A small gear case on a bicycle must keep out hosed water (IP65), and this gasket seals its rim. From the output shaft's axis, in mm, the rim's corners are (-13, 11.8), (-13, -7.2), (0.6, -18.3), (0.6, -25.4), (24.8, -25.4), (38.5, -3.2) and (31.2, 11.8), plus a tab round a screw at (5.2, 15). The case's opening lies 1.8 mm inside the same line, except that its rear side lies 1.8 mm inside a line from (31, -15.3) to (30.7, 11.8). A round room for a gear, 14.6 mm across about (14.5, 3.3), is also cut down from the case's rim face and takes up to 0.6 mm more of that face, near (14.5, 10.6). Stops 3.4 mm across, at that screw and at one at (34.4, -3.6), hold the two plastic faces 0.8 mm apart. The yearly need is 20,000.

Small screws, more than 30 mm apart, close this rim, so the seal must be soft: a hard rubber would bow the plastic between them. Closed-cell silicone sponge seals at low pressure and doesn't soak up water.

The sheet is 1.2 mm thick. The stops leave 0.8 mm, so it is squeezed by a third however hard the screws are driven.

It is flat and has one thickness, so it is die-cut. Its outline follows the rim and its window follows the case's opening but not the gear's room, which leaves the gasket 1.8 mm wide at the narrowest part of the seal. At the gear's room its inner 0.6 mm has no face under it, so the land there is only 1.2 mm: this is the seal's weakest spot. Two 3.5 mm holes fit over the stops and locate it while the cover goes on. Both screws lie outside the sealing line, so their holes need no seal.

CAD program (CadQuery, mm):

```python
"""Gasket."""

import math

import cadquery as cq

WALL = 1.5
GASKET_T = 1.2
LOBE = [(-13, 11.8, 11.5), (-13, -7.2, 12), (0.6, -18.3, 1), (0.6, -25.4, 2.4), (24.8, -25.4, 2.4)]
CASE = [*LOBE, (31, -15.3, 3), (30.7, 11.8, 6)]
RIM = [*LOBE, (38.5, -3.2, 4), (31.2, 11.8, 6), (9, 11.8, 1), (8.4, 18.4, 3), (2, 18.4, 3), (1.4, 11.8, 1)]
COVER_SCREWS = [(5.2, 15), (34.4, -3.6)]


def outline(corners):
    """Draws a closed polyline of (x, y, radius) corners, each rounded to its radius."""
    points = [cq.Vector(x, y, 0) for x, y, _ in corners]
    wp = cq.Workplane("XY")
    for i, (_, _, r) in enumerate(corners):
        p = points[i]
        u = (points[i - 1] - p).normalized()
        v = (points[(i + 1) % len(points)] - p).normalized()
        half = u.getAngle(v) / 2
        start = p + u * (r / math.tan(half))
        end = p + v * (r / math.tan(half))
        mid = p + (u + v).normalized() * (r / math.sin(half) - r)
        wp = wp.lineTo(start.x, start.y) if i else wp.moveTo(start.x, start.y)
        wp = wp.threePointArc((mid.x, mid.y), (end.x, end.y))
    return wp.close()


opening = outline(CASE).offset2D(-(0.3 + WALL)).extrude(GASKET_T)

result = (
    outline(RIM)
    .extrude(GASKET_T)
    .cut(opening)
    .pushPoints(COVER_SCREWS)
    .circle(3.5 / 2)
    .cutThruAll()
)
```
